This is the fixed outer body of a cycloidal robot joint reducer. Heights run from the frame's face toward the arm.

- **Ring pins:** forty, 13 mm, half sunk on a 290 mm circle, between 11.5 and 62.5.
- **Main bearings:** outer rings 320 × 28 mm, one against each end of that span.
- **Output seal:** 333 × 12 mm, from 91.5. A pressed cover ring, 333.1 mm, enters to 104 and rests at 109; fitters lever it off with a blade.
- **Frame:** 340 mm bore, 20 deep, sealed by an O-ring of 4 mm cord; 32 M12 × 60 cap screws on a 365 mm circle. The housing must jack itself off.

Starts bring 12,250 Nm, and the arm pulls sideways with 9,000 N at height 380. Hot oil inside, weld spatter outside. Stay within 430 mm diameter. We build 3,000 a year.

Torque enters through forty grooves and leaves through the flange, so one stiff body should hold both. I choose ductile iron, sand cast: it damps well, and casting forms the flange cheaply at this volume.

The grooves reach 303 mm across. With 320 mm seats at both ends, a broach passes straight through and spaces all forty in one stroke. Seats and spigot are then ground true to the grooves.

The body is 342 mm across, which leaves 11 mm around the upper bearing. The spigot has 10 mm of wall, and 7 mm under the O-ring groove. That groove is 3 mm deep, so the 4 mm cord is squeezed by 25%.

The flange is 390 mm across and 38 thick; an M12 × 60 still reaches 22 mm into the frame. Each head gets a flat seat, and two M12 threads between the holes jack the unit off. A seam 1.5 mm wide under the cover ring takes the blade. The housing is painted.

The part in build123d (millimetres):

```python
"""Housing."""

import functools
import math
from build123d import *

PINS, PIN_CIRCLE, GROOVE_D = 40, 290, 13
MAIN_OD = 320
MAIN_W = 28
SEAL_OD = 333
TIGHT = 0.02  # interference of a bearing's seat, M6 or N6
LEAD = 1  # lead-in chamfer
EDGE = 0.5  # broken edge
FINE_EDGE = 0.25  # the same on narrow lands and at the O-ring's groove
FLANGE_T = 38
BODY_TOP = 109
ROOM_LOW, ROOM_W = 12, 50  # the room inside the ring pins for the reducer's cycloidal discs
ROOM_HIGH = ROOM_LOW + ROOM_W
SET_BACK = 0.5  # of each main bearing from that room, more than its width tolerance of 0.35
LAND_LOW, LAND_HIGH = ROOM_LOW - SET_BACK, ROOM_HIGH + SET_BACK  # the pin ring
LAND_W = LAND_HIGH - LAND_LOW
SPIGOT_END = LAND_LOW - MAIN_W
HEAD_LOW = LAND_HIGH + MAIN_W
FLANGE_D, BODY_D, FOOT_R = 390, 342, 3
FLANGE_HOLES, FLANGE_PCD, FLANGE_HOLE_D = 32, 365, 13  # ISO 273 fine, for M12 x 60
SPOT_D, SPOT_DEEP, FLANGE_SINK = 19, 0.3, 13.5  # flat seats for ISO 4762 heads
SPOT_R = 1  # the seats run out in this radius, which leaves no square rim
SPOT_FLOOR, SPOT_CUT_D = FLANGE_T - SPOT_DEEP, SPOT_D + 2 * SPOT_R
JACK_M = 12
JACK_ANGLES = (90, 270)
SPIGOT_D = 340  # h6 in the robot's frame
ORING_SLOT, ORING_DEPTH, ORING_Z = 5.4, 3, -8
ORING_LOW, ORING_HIGH = ORING_Z - ORING_SLOT / 2, ORING_Z + ORING_SLOT / 2
MOUTH_D, MOUTH_LOW = SEAL_OD, HEAD_LOW + 1  # seat of the lip seal and of the ring over it
SEAM_D, SEAM_W = 337, 1.5  # the seam under the seal ring, which takes a blade to lever the ring off


def polar(r, angle):
    return r * math.cos(math.radians(angle)), r * math.sin(math.radians(angle))


def ring_of(d, count, start=0):
    return [polar(d / 2, start + 360 * k / count) for k in range(count)]


PIN_AT = ring_of(PIN_CIRCLE, PINS)
FLANGE_AT = ring_of(FLANGE_PCD, FLANGE_HOLES, 180 / FLANGE_HOLES)
JACK_AT = [polar(FLANGE_PCD / 2, a) for a in JACK_ANGLES]
UP = (Align.CENTER, Align.CENTER, Align.MIN)


def half_section(*corners):
    """Half of a round piece. A corner is (diameter, z), (diameter, z, chamfer) or (diameter, z, 0, radius)."""
    with BuildSketch(Plane.XZ, mode=Mode.PRIVATE) as sketch:
        Polygon(*[(c[0] / 2, c[1]) for c in corners], align=None)
        for d, z, *edge in corners:
            if edge:
                corner = sketch.vertices().sort_by_distance((d / 2, z, 0))[0]
                chamfer(corner, edge[0]) if edge[0] else fillet(corner, edge[1])
    return sketch.sketch


def at_height(z, spots):
    return [(x, y, z) for x, y in spots]


def spot_face():
    """The room of a screw head's seat on the flange; z = 0 is its floor."""
    top = SPOT_DEEP + FOOT_R
    with BuildPart(mode=Mode.PRIVATE) as spot:
        revolve(half_section((0, 0), (SPOT_CUT_D, 0, 0, SPOT_R), (SPOT_CUT_D, top), (0, top)), Axis.Z)
    return spot.part


@functools.cache
def make_housing():
    """Ring gear and mounting flange; z = 0 is the flange's underside, which lies on the frame's face."""
    seat, slot_d = MAIN_OD - TIGHT, SPIGOT_D - 2 * ORING_DEPTH
    with BuildPart() as housing:
        revolve(half_section(
            (seat, SPIGOT_END, LEAD), (SPIGOT_D, SPIGOT_END, LEAD),
            (SPIGOT_D, ORING_LOW, FINE_EDGE), (slot_d, ORING_LOW), (slot_d, ORING_HIGH), (SPIGOT_D, ORING_HIGH, FINE_EDGE),
            (SPIGOT_D, 0), (FLANGE_D, 0, LEAD), (FLANGE_D, FLANGE_T, LEAD), (BODY_D, FLANGE_T, 0, FOOT_R),
            (BODY_D, BODY_TOP - SEAM_W, EDGE), (SEAM_D, BODY_TOP - SEAM_W), (SEAM_D, BODY_TOP), (MOUTH_D, BODY_TOP, LEAD), (MOUTH_D, MOUTH_LOW), (seat, MOUTH_LOW, LEAD),
            (seat, LAND_HIGH), (PIN_CIRCLE, LAND_HIGH), (PIN_CIRCLE, LAND_LOW), (seat, LAND_LOW)), Axis.Z)
        with BuildSketch(Plane.XY.offset(LAND_LOW)):  # pin grooves, finished first; seats and spigot are then ground true to them
            with Locations(*PIN_AT):
                Circle(GROOVE_D / 2)
        extrude(amount=LAND_W, mode=Mode.SUBTRACT)
        with Locations(*at_height(SPOT_FLOOR, FLANGE_AT + JACK_AT)):
            add(spot_face(), mode=Mode.SUBTRACT)
        with Locations(*at_height(SPOT_FLOOR, FLANGE_AT)):
            CounterSinkHole(FLANGE_HOLE_D / 2, FLANGE_SINK / 2, FLANGE_T, 90)
        with Locations(*at_height(SPOT_FLOOR, JACK_AT)):
            CounterSinkHole(JACK_M / 2, FLANGE_SINK / 2, FLANGE_T, 90)
        with Locations(*at_height(0, FLANGE_AT + JACK_AT)):  # no burr on the face that bears on the robot's frame
            Cone(FLANGE_SINK / 2, FLANGE_SINK / 2 - LEAD, LEAD, align=UP, mode=Mode.SUBTRACT)
    return housing.part


result = make_housing()
```
